Design the sprung contact between a plug pin and the 4 mm socket that slides over it. The pin is already bolted down when this part goes on, so it can't be threaded over the end.

- Seat: a neck 2.6 mm in diameter and 13.3 mm long, between shoulders of 3.9 mm diameter.
- The socket's bore is 4.0 mm. Closed, it covers the neck from 5.15 mm above the lower shoulder upward.
- Carry 0.5 A.
- Two such contacts are pulled apart together, by hand, with at most 20 N in all.
- It is mated several times a day, near salty buffer.
- Quantity: 6,000 a year.

Phosphor bronze strip, 0.3 mm thick, is springy and conducts well enough; gilding keeps the contact clean. It is stamped as a comb, folded to a U, pushed over the neck from the side and closed there.

The band is 1.5 mm high and 2.6 mm square inside. Its rounded corners stay within the 3.9 mm shoulders.

Four blades, 1.3 mm wide, bow outward and rest on the neck again at their tips. The crest is 10 mm up, nearly 5 mm inside the closed socket. The blades are flat, so their edges touch the bore first: they stand at 2.18 mm radius and are pressed in to 2.0 mm. That 0.19 mm of bending gives about 4 N per blade.

At a friction of 0.3, four blades hold with about 5 N, so two contacts part at 10 N. The whole spring is 13 mm long, which leaves 0.3 mm of play in the neck.

The part in OpenSCAD (millimetres):

```openscad
// Lantern spring. A band that is folded shut round the plug's neck, with four bowed blades that stand on the neck at both ends and press in the socket, 4 N each.

$fn = 96;

NECK_D = 2.6;
LANTERN_T = 0.3;
LANTERN_R = 0.6;
LANTERN_BAND = 1.5;
BLADE_W = 1.3;
BLADE_ROOT = 2;
BLADE_RUN = 8;
BLADE_TAIL = 3;
BLADE_RISE = 0.48;

t = LANTERN_T;
r = NECK_D / 2;
crest = BLADE_ROOT + BLADE_RUN;
inner = [[r, 0], [r, BLADE_ROOT], [r + BLADE_RISE, crest], [r, crest + BLADE_TAIL]];

module rounded_square(size, radius) {
    offset(r = radius)
        square(size - 2 * radius, center = true);
}

module band() {
    linear_extrude(LANTERN_BAND)
        difference() {
            rounded_square(NECK_D + 2 * t, LANTERN_R + t);
            rounded_square(NECK_D, LANTERN_R);
            translate([BLADE_W / 2, BLADE_W / 2])
                square(r);
        }
}

module blade() {
    rotate([90, 0, 0])
        linear_extrude(BLADE_W, center = true)
            polygon(concat(
                [for (p = inner) [p[0] + t, p[1]]],
                [for (i = [len(inner) - 1 : -1 : 0]) inner[i]]
            ));
}

union() {
    band();
    for (turn = [0, 90, 180, 270])
        rotate([0, 0, turn])
            blade();
}
```
